The pinion takes a gearmotor's torque to a pool robot's front wheel, under water with fine grit about. 40,000 a year, two per robot.

Datum is the wheel's inner face, z outward. The wheel has 78 inner teeth, module 1.5, 20 degrees, profile shift 0.3, from z 0 to 8, closed by a web at 8; the centre distance is 49.5. The total backlash should be about 0.25, half of it taken from your teeth.

A plain bush of 14 bore sits from z -13.8 to -1.8, with a 22 mm flange at its outer end. The motor's 6 mm shaft ends at -18; its last 12 mm have a flat, 5 across. The seals' collar ends at -32. The pinion goes on from outside, through the bush. It turns at 165 rpm with 0.5 N m, and 1 N m at peak.

Twelve teeth give the smallest pinion that works here: with a shift of 0.3, undercut starts below 17 x 0.7 = 11.9 teeth. At 1 N m a tooth carries 1 / 0.009 = 111 N. On a width of 7.1 mm, with a form factor of about 0.3, that is 35 MPa. PBT with 30 % glass carries it and takes up little water, so the teeth keep their size. Sharp corners at the teeth's roots would raise the stress there well above these 35 MPa, so they have a radius of 0.4 mm. With it the stress there is about 1.5 x 35 = 53 MPa, against a strength of about 130 MPa. The wheel's teeth end 0.6 mm short of the roots and clear the radius.

The journal behind the teeth is 13.8 mm across at the bush's outer end and takes the radial load there. Its draft thins it to 13.5 mm at the inner end, which stays clear of the bush, so the motor's shaft keeps the pinion from tilting. Of the 111 / cos 20 = 118 N on a tooth at peak, the shaft's tip gets 118 x 5.35 / 16.2 = 39 N. Without the bush it would carry all 118 N, and further out, so the motor's shaft seals are largely spared. A 1.5 mm collar stands the teeth off the bush's flange and leaves 0.3 mm there. Outward, the wheel's web stops the pinion after 0.9 mm, so the end play is 1.2 mm in all, and at least 10 mm of the shaft's flat stays in the socket.

The D-shaped socket starts wide and narrows to 0.2 mm of play, so the pinion finds the shaft blind. From the other end the core is hollowed to 7 mm, which keeps the walls even. It is injection moulded and gated on its end face, clear of the teeth.

CAD program (build123d, mm):

```python
"""Drive pinion."""

import math
from build123d import *

DRAFT = 0.6
WHEEL_X = 149
MODULE = 1.5
PINION_TEETH = 12
SHIFT = 0.3
BACKLASH = 0.25
ROOT_R = 0.4  # spares the glass-filled teeth a sharp corner at their roots
GEAR_W = 8
GEAR_X = 147.5
GEAR_BUSH = (14, 16, 12, 22, 1)
HUB_NOSE_X = 133
MOTOR_X = 103
SHAFT_D = 6
SHAFT_FLAT = 5
SHAFT_L = 28
FLAT_L = 12


def tan(degrees):
    return math.tan(math.radians(degrees))


def polar(r, degrees, centre=(0, 0)):
    return centre[0] + r * math.cos(math.radians(degrees)), centre[1] + r * math.sin(math.radians(degrees))


def post(x, y, root, tip, d, draft=DRAFT):
    """A drafted round boss or core along z, d across at its tip."""
    h = abs(tip - root)
    return Solid.make_cone(d / 2 + h * tan(draft), d / 2, h, Plane((x, y, root), z_dir=(0, 0, tip - root)))


def pin(x, y, z0, z1, d):
    return Solid.make_cylinder(d / 2, abs(z1 - z0), Plane((x, y, min(z0, z1))))


def prism(points, plane, half):
    """A polygon on a plane, extruded by half to each side."""
    return Solid.extrude(Face(Wire.make_polygon([plane.from_local_coords((u, v, -half)) for u, v in points])), plane.z_dir * 2 * half)


def involute(teeth, root, tip, thicker):
    """A spur gear's outline with a tooth on its x axis, thicker by so much than the shifted standard tooth."""
    pitch = MODULE * teeth / 2
    base = pitch * math.cos(math.radians(20))
    roll = lambda r: math.tan(math.acos(base / r)) - math.acos(base / r)
    half = lambda r: math.degrees((math.pi * MODULE / 2 + 2 * SHIFT * MODULE * tan(20) + thicker) / 2 / pitch + roll(pitch) - roll(max(r, base)))
    start, edges = max(base, root), []
    for k in range(teeth):
        a = k * 360 / teeth
        flank = lambda s, at=a: [polar(r, at + s * half(r)) for r in (start, (start + tip) / 2, tip)]
        gap = [flank(1)[0], *([polar(root, a + half(root) + 1), polar(root, a + 360 / teeth - half(root) - 1)] if root < base else []), flank(-1, a + 360 / teeth)[0]]
        edges += [Edge.make_three_point_arc(*flank(-1)), Edge.make_line(flank(-1)[2], flank(1)[2]), Edge.make_three_point_arc(*flank(1)[::-1]), *(Edge.make_line(p, q) for p, q in zip(gap, gap[1:]))]
    return Face(Wire(edges))


def pinion_outline():
    pitch = MODULE * PINION_TEETH / 2
    root = pitch + (SHIFT - 1.25) * MODULE
    outline = involute(PINION_TEETH, root, pitch + (SHIFT + 0.95) * MODULE, -BACKLASH / 2)
    return outline.fillet_2d(ROOT_R, [v for v in outline.vertices() if math.hypot(v.X, v.Y) < root + 0.1])


def pinion_teeth():
    """A collar stands them off their bush, whose flange so lies well clear of the front wheel's ring of teeth."""
    return Solid.extrude(pinion_outline(), (0, 0, GEAR_W - 0.9)) + pin(0, 0, GEAR_X - WHEEL_X, 0, GEAR_BUSH[1] + 0.2)


def d_socket(z0, z1, play):
    """The room of a motor's flatted shaft, with the flat toward +x: it takes the shaft easily at z0 and narrows to play at z1."""
    flat, lean = SHAFT_FLAT - SHAFT_D / 2 + play / 2, (z1 - z0) * tan(DRAFT)
    return post(0, 0, z0, z1, SHAFT_D + play) - prism([(flat + lean, z0), (9, z0), (9, z1), (flat, z1)], Plane.XZ, 9)


end, tip = MOTOR_X + SHAFT_L - FLAT_L + 1 - WHEEL_X, MOTOR_X + SHAFT_L - WHEEL_X
neck, face, r = HUB_NOSE_X - WHEEL_X, GEAR_X - WHEEL_X, GEAR_BUSH[0] / 2
with BuildPart() as gear:
    add(pinion_teeth())
    with BuildSketch(Plane.XZ):
        Polygon((0, end), (5.6, end), (6.1, end + 0.6), (6.3, neck - 1), (r - 0.25, neck + 1), (r - 0.11, face), (0, face), align=None)
    revolve(axis=Axis.Z)
    add([d_socket(end, tip + 0.5, 0.2), post(0, 0, GEAR_W, tip + 2.5, 7, 0.5)], mode=Mode.SUBTRACT)

result = gear.part
```
